This piston belongs to a disposable 10 ml syringe tip. It touches the sample, seals without a separate ring, and leaves little liquid behind. All levels are measured from the top of the cylinder's flange, with the piston fully down.

The PP cylinder has a 15.96 mm bore, straight from 2 to 68.9 mm below. From 69.3 to 113.5 mm below, the nozzle's bore narrows from 3.4 to 1.5 mm. The piston rises 51.5 mm. Above the flange it passes a 12 mm hole.

The handle grips a head that ends 13 mm above the flange. Rings are 7.5 mm and the neck 4.2 mm; a claw lifts under one side of the top ring at 10 mm, and a socket roof pushes on the end. The head must find that 7.7 mm socket by itself. Force is up to 20 N each way.

With new handles we need 20,000 a year, plus far more for refills.

HDPE is soft enough for a moulded lip to seal, and it slides well on PP, so one moulding does everything.

The lip is 16.16 mm across, 0.2 mm over the bore, about 0.5 mm thick and 1.8 mm high. It opens toward the liquid, so dosing pressure presses it outward. One ring of steel in the mould forms lip and nose, and no parting line crosses the seal.

A long nose follows the nozzle's bore with 0.2 mm of gap all round, and displaces most of what would stay behind.

The stem is a cross of ribs about 1.5 mm thick, which saves material and cools fast. Near the lip the ribs widen to 15.8 mm and guide the piston. They end 54 mm below the flange, so even fully raised they are still in the straight bore. Above them the stem is 10 mm wide.

Pushed with 20 N, the 4.2 mm neck sees 1.4 MPa. The claw lifts from one side, about 3 mm off the axis, and bends the neck as well: 60 Nmm on a section modulus of 7.3 mm³ adds 8.2 MPa, so up to 9.7 MPa in all. HDPE yields at about 25 MPa, so the neck holds. A 0.4 mm bevel on the top ring finds the socket.

CAD program (FreeCAD, mm):

```python
"""Tip piston. Nose and face fill the end of the cylinder. A thin lip seals, and fins near it keep the head on the axis.
The top of the cylinder's flange is at Z = 10, and the nose points down."""

import FreeCAD as App
import Part
from FreeCAD import Vector
from math import pi, sqrt

CLOSE = 0.1
SCALE = 50
RESERVE = 1.5
LIFT = 106
SHOULDER = -60
NOZZLE_D = (5, 2.8)
FLANGE_Z = (6, 10)
RING_D = 7.5
NECK_D = 4.2
HEAD_H = 13
RINGS = [(2.6, 4.5), (5.5, 7.5), (10, 12)]
BORE_D, LIP_PRESS, LIP_H, STEM_W, FIN_PLAY, NOSE_PLAY = round(2 * sqrt(10000 / SCALE / pi), 2), 0.2, 1.8, 10, 0.08, 0.2
LIP_Z = SHOULDER + 1.2
STROKE = SCALE + RESERVE
NOZZLE_BORE = [(NOZZLE_D[0] / 2 - 0.8, SHOULDER + 0.7), (NOZZLE_D[1] / 2 - 0.65, 2.5 - LIFT)]


def turned(points):
    """Solid of revolution about Z from (radius, z) points."""
    wire = Part.makePolygon([Vector(r, 0, z) for r, z in points + points[:1]])
    return Part.Face(wire).revolve(Vector(0, 0, 0), Vector(0, 0, 1), 360)


lip, fin, z0, z1, ((root, floor), (end, point)) = (BORE_D + LIP_PRESS) / 2, BORE_D / 2 - FIN_PLAY, LIP_Z, FLANGE_Z[1], NOZZLE_BORE
crown, fins = z0 + LIP_H + 1.1, z1 - STROKE - 2.5

# cross-ribbed stem
base, height = crown - 0.5, z1 - crown + 0.5
rib = Part.makeBox(BORE_D, 1.5, height, Vector(-BORE_D / 2, -0.75, base))
outline = [(-0.8, 0), (-0.7, -BORE_D / 2), (0.7, -BORE_D / 2), (0.8, 0), (0.7, BORE_D / 2), (-0.7, BORE_D / 2), (-0.8, 0)]
cross_rib = Part.Face(Part.makePolygon([Vector(x, y, base) for x, y in outline])).extrude(Vector(0, 0, height))
envelope = turned([(0, z0), (fin - 0.5, z0), (fin, fins - 3), (fin, fins), (STEM_W / 2, fins + 2), (STEM_W / 2, z1), (0, z1)])
stem = rib.fuse(cross_rib).removeSplitter().common(envelope)

# nose, face, lip and crown
nose = turned([(0, point + 0.2), (end - NOSE_PLAY, point + 0.2), (root - NOSE_PLAY, floor + CLOSE), (lip - 1.5, z0 - 0.08), (lip - 1.2, z0 + LIP_H), (lip - 0.7, z0 + LIP_H),
               (lip - 0.55, z0), (lip - 0.15, z0), (lip, z0 + 0.25), (lip, z0 + 0.5), (lip - 0.25, z0 + LIP_H), (lip - 0.3, crown), (0, crown + 0.2)])

# ringed head; the top ring's bevel finds the socket
profile = [(0, 0), (NECK_D / 2, 0)]
for low, high, r, bevel in [(0, 1.2, RING_D / 2 - 0.35, 0.05), *[(*ring, RING_D / 2, 0.4 if ring == RINGS[-1] else 0.05) for ring in RINGS]]:
    profile += [(NECK_D / 2, low - 0.05), (r, low), (r, high - bevel), (r - bevel, high), (NECK_D / 2, high + 0.05)]
profile += [(NECK_D / 2, HEAD_H), (0, HEAD_H)]
head = turned([(r, z1 + z) for r, z in profile])

result = stem.multiFuse([nose, head]).removeSplitter()
Part.show(result)
```
